The hoses of a small hydraulic motor connect to its rear end piece, which also closes a stack of Ø60 discs. Angles run anticlockwise as seen from the stack, with 90° toward the hoses.

- Hoses: two G 3/8 ports side by side, facing 90°, thread 12 deep, seat at least Ø23.
- Drain: one G 1/8 port, facing rearward, seat at least Ø15.
- Last disc: Ø7 oilways at radius 21.5, 18° and 162°, one for each port. Two Ø4.76 check balls at radius 6, same angles, stand 3.7 proud when shut; they need about 1 of lift and a way to their port. A Ø3 leakage hole at radius 5, 270°, leads to the drain, as must oil that creeps along the 306° screw.
- Three M8 screws at radius 21.5, at 90°, 234° and 306°, 22 kN each, on Ø13 sealing washers.
- Peaks of 225 bar.
- Room: 70 wide, 35 long, 40 from axis to port face.
- 3,000 a year.

A square port block on a round flange wastes bar, so I sand-cast it in ductile iron. It is cast solid, without cores, and every passage is drilled or milled.

The screw at 90° passes between the ports. Set 31 apart, they leave 3.1 of wall to its Ø8.2 hole. The block is 23 long with the ports in its middle, which leaves 3.2 to the rear face. At 225 bar such a wall sees about 22.5 × 8.3 / 3.1 = 60 N/mm².

The counterbores are only 4.2 deep, for low screw heads 5 high. Standard heads are 8 high; sunk 3 deeper, the top one would leave just 1.4 to the port threads.

The ball pockets are Ø6 and 5 deep, for 1.25 of lift. Ducts 3 wide and 3 deep, milled in the front face, join each pocket to its port and the 306° screw hole to the drain.

The model, in FreeCAD:

```python
"""Rear cover."""

import FreeCAD as App
import Part
from FreeCAD import Vector
from math import cos, radians, sin, tan

BODY_D, EDGE, MOUTH = 60, 0.3, 0.2
BASE_T = 4
BLOCK_L = 23
REAR_L = BASE_T + BLOCK_L
LOBES = 5
LOBE_PITCH_R = 21.5
LOBE_ANGLES = [18 + 360 / LOBES * i for i in range(LOBES)]
TRANSFER_ANGLES = LOBE_ANGLES[0], LOBE_ANGLES[2]  # ports A and B
TIE_ANGLES = LOBE_ANGLES[1], LOBE_ANGLES[3], LOBE_ANGLES[4]
VENT_ANGLE = TIE_ANGLES[2]
TIE_HOLE_D = 8.2  # a close fit: the screws also line up the discs
TRANSFER_D = 7
BLOCK_TOP, BLOCK_EDGE, BASE_FILLET = 31, 0.4, 1
PORT_X, PORT_Z, PORT_SEAT_D, PORT_SEAT_H = 15.5, BLOCK_L / 2, 24, 0.4
PORT_THREAD, PORT_DEPTH = 12.5, 25
PORT_Y = BLOCK_TOP - PORT_SEAT_H
DRAIN_Y, DRAIN_SEAT_D, DRAIN_SEAT_H, DRAIN_THREAD, LEAK_D = -5, 16, 1, 8.5, 3
TIE_BORE_D = 13.5
TIE_SINK = 4.2
BALL_R = 6
POCKET_D = 6
POCKET_H = 5
DUCT_W = 3
G18 = (9.728, 0.907, 8.8)
G38 = (16.662, 1.337, 15)
FROM_REAR = App.Rotation(Vector(1, 0, 0), 180)
# The quarter turn about the port's axis keeps its seam clear of the transfer drilling
FROM_TOP = App.Rotation(Vector(1, 0, 0), -90) * App.Rotation(Vector(0, 0, 1), 90)


def polar(r, angle, z=0):
    return Vector(r * cos(radians(angle)), r * sin(radians(angle)), z)


def turned(outline):
    """The solid of revolution of a list of (radius, z)."""
    points = [Vector(r, 0, z) for r, z in outline]
    face = Part.Face(Part.makePolygon(points + points[:1]))
    return face.revolve(Vector(0, 0, 0), Vector(0, 0, 1), 360)


def drilled(d, depth, point=140):
    """A hole down -z, with the drill's point."""
    return turned([(0, 0), (d / 2, 0), (d / 2, -depth), (0, -depth - d / 2 / tan(radians(point / 2)))])


def tap_depth(thread, length):
    """The tap's lead goes two pitches past the full thread."""
    return length + 2 * thread[1]


def drill_depth(thread, length):
    return tap_depth(thread, length) + 1.5 * thread[1]


def tapped(thread, length, depth):
    """A blind tapped hole down -z, with a chamfered mouth."""
    r, core, end = thread[0] / 2, thread[2] / 2, tap_depth(thread, length)
    return turned([(0, 0), (r + MOUTH, 0), (r, -MOUTH), (r, -end), (core, -end), (core, -depth), (0, -depth - core / tan(radians(70)))])


def ducts():
    """In the rear cover's face: from each ball pocket to its port, and from the venting tie screw to the drain."""
    return [*([polar(r, a, REAR_L) for r in (BALL_R, LOBE_PITCH_R)] for a in TRANSFER_ANGLES), [Vector(0, DRAIN_Y, REAR_L), polar(LOBE_PITCH_R, VENT_ANGLE, REAR_L)]]


def slot(start, end, width):
    """The face of a round-ended slot between two centres."""
    along = (end - start).normalize() * (width / 2)
    side = Vector(-along.y, along.x, 0)
    return Part.Face(Part.Wire([
        Part.LineSegment(start - side, end - side).toShape(),
        Part.Arc(end - side, end + along, end + side).toShape(),
        Part.LineSegment(end + side, start + side).toShape(),
        Part.Arc(start + side, start - along, start - side).toShape(),
    ]))


radius = BODY_D / 2
sides = Part.makePolygon([
    Vector(radius, 0, 0),
    Vector(radius, BLOCK_TOP - BLOCK_EDGE, 0),
    Vector(radius - BLOCK_EDGE, BLOCK_TOP, 0),
    Vector(-radius + BLOCK_EDGE, BLOCK_TOP, 0),
    Vector(-radius, BLOCK_TOP - BLOCK_EDGE, 0),
    Vector(-radius, 0, 0),
])
belly = Part.Arc(Vector(-radius, 0, 0), Vector(0, -radius, 0), Vector(radius, 0, 0)).toShape()
cover = Part.Face(Part.Wire(sides.Edges + [belly])).extrude(Vector(0, 0, REAR_L))
cover = cover.makeChamfer(EDGE, [e for e in cover.Edges if e.CenterOfMass.z < 1e-4])

# The block stops short of the round base, with a fillet between them
corner = BASE_FILLET * (1 - cos(radians(45)))
fillet = Part.Arc(
    Vector(radius, 0, BLOCK_L + BASE_FILLET),
    Vector(radius + corner, 0, BLOCK_L + corner),
    Vector(radius + BASE_FILLET, 0, BLOCK_L),
).toShape()
step = Part.makePolygon([
    Vector(radius + BASE_FILLET, 0, BLOCK_L),
    Vector(radius + BODY_D, 0, BLOCK_L),
    Vector(radius + BODY_D, 0, BLOCK_L + 2 * BASE_T),
    Vector(radius, 0, BLOCK_L + 2 * BASE_T),
    Vector(radius, 0, BLOCK_L + BASE_FILLET),
])
step = Part.Face(Part.Wire([fillet] + step.Edges))
cover = cover.cut(step.revolve(Vector(0, 0, 0), Vector(0, 0, 1), 180))

# Chamfer around the front face
cover = cover.cut(turned([
    (radius - 2 * EDGE, REAR_L + EDGE),
    (radius + EDGE, REAR_L - 2 * EDGE),
    (radius + EDGE, REAR_L + EDGE),
]))

# Ports, each with a transfer drilling to the front face
for x in (-PORT_X, PORT_X):
    seat = Vector(x, PORT_Y, PORT_Z)
    cover = cover.cut(Part.makeCylinder(PORT_SEAT_D / 2, PORT_SEAT_H, seat, Vector(0, 1, 0)))
    port = tapped(G38, PORT_THREAD, PORT_DEPTH)
    port.Placement = App.Placement(seat, FROM_TOP)
    cover = cover.cut(port)
for angle in TRANSFER_ANGLES:
    transfer = drilled(TRANSFER_D, REAR_L - PORT_Z)
    transfer.translate(polar(LOBE_PITCH_R, angle, REAR_L))
    cover = cover.cut(transfer)
    cover = cover.cut(Part.makeCylinder(POCKET_D / 2, POCKET_H, polar(BALL_R, angle, REAR_L - POCKET_H)))
for start, end in ducts():
    cover = cover.cut(slot(start, end, DUCT_W).extrude(Vector(0, 0, -DUCT_W)))

# Tie screws, sunk in the rear
for angle in TIE_ANGLES:
    cover = cover.cut(Part.makeCylinder(TIE_BORE_D / 2, TIE_SINK, polar(LOBE_PITCH_R, angle)))
    cover = cover.cut(Part.makeCylinder(TIE_HOLE_D / 2, REAR_L, polar(LOBE_PITCH_R, angle)))

# Drain
cover = cover.cut(Part.makeCylinder(DRAIN_SEAT_D / 2, DRAIN_SEAT_H, Vector(0, DRAIN_Y, 0)))
drain = tapped(G18, DRAIN_THREAD, drill_depth(G18, DRAIN_THREAD))
drain.Placement = App.Placement(Vector(0, DRAIN_Y, DRAIN_SEAT_H), FROM_REAR)
cover = cover.cut(drain)
cover = cover.cut(Part.makeCylinder(LEAK_D / 2, REAR_L, Vector(0, DRAIN_Y, 0)))

result = cover
Part.show(result)
```
